Needed: the end washer for a crawler's wheel axle. An M4 screw in the axle's end pulls it against a stack of drive parts and holds them tight.

Distances run from the face it bears on, away from the axle.

- The stack's last part has a 10 mm bore. On some axles it is a gear whose face lies in a recess 17 mm across; on others a sleeve 14.95 mm across, with 0.3 mm chamfers on both edges of its face. In both, a keyway 3 mm wide cuts the face out to 6.4 mm from the axis.
- The axle's end stands 0.5 mm behind that face and must not be touched.
- On the geared axles a turning shaft passes 5.25 mm away. Washer and screw head together must stay clear of it.
- Screw force about 3 kN.
- Greased, sealed room.
- 4 per crawler, so 600 a year, all alike.

This washer bridges a hole: the axle's end gives it no support, so it has to carry 3 kN across a 10 mm bore. That asks for thickness, while the shaft 5.25 mm away limits height.

A cap screw's 4 mm head on a 3 mm washer would reach 7 mm and hit the shaft. I sink the head instead. With a 90 degree countersink, 9.1 mm wide, in a washer 3 mm thick, screw and washer end together at 3 mm, which leaves 2.25 mm to the shaft. The cone is 2.3 mm deep, so 0.7 mm of straight 4.5 mm hole remains below it.

The outside is 15.5 mm: it covers the sleeve's face and enters the gear's 17 mm recess. On the sleeve it bears on about 70 mm2, or 43 MPa. It is turned from stainless 304 bar, with 0.3 mm chamfers.

CAD program (CadQuery, mm):

```python
"""Axle washer. Thick enough to bridge the bore of gear or sleeve; z = 0 bears on them"""

import cadquery as cq

CLEAR = {2: 2.4, 3: 3.4, 4: 4.5, 5: 5.5, 10: 10.5}
SINK = {3: 6.8, 4: 9.1}  # countersinks for ISO 10642
END_WASHER_T = 3
SLEEVE_D = 15.5


washer = (
    cq.Workplane("XY")
    .circle(SLEEVE_D / 2)
    .extrude(END_WASHER_T)
    .edges("%CIRCLE")
    .chamfer(0.3)
    .faces(">Z")
    .workplane(origin=(0, 0, END_WASHER_T))
    .cskHole(CLEAR[4], SINK[4], 90)
)

result = washer
```
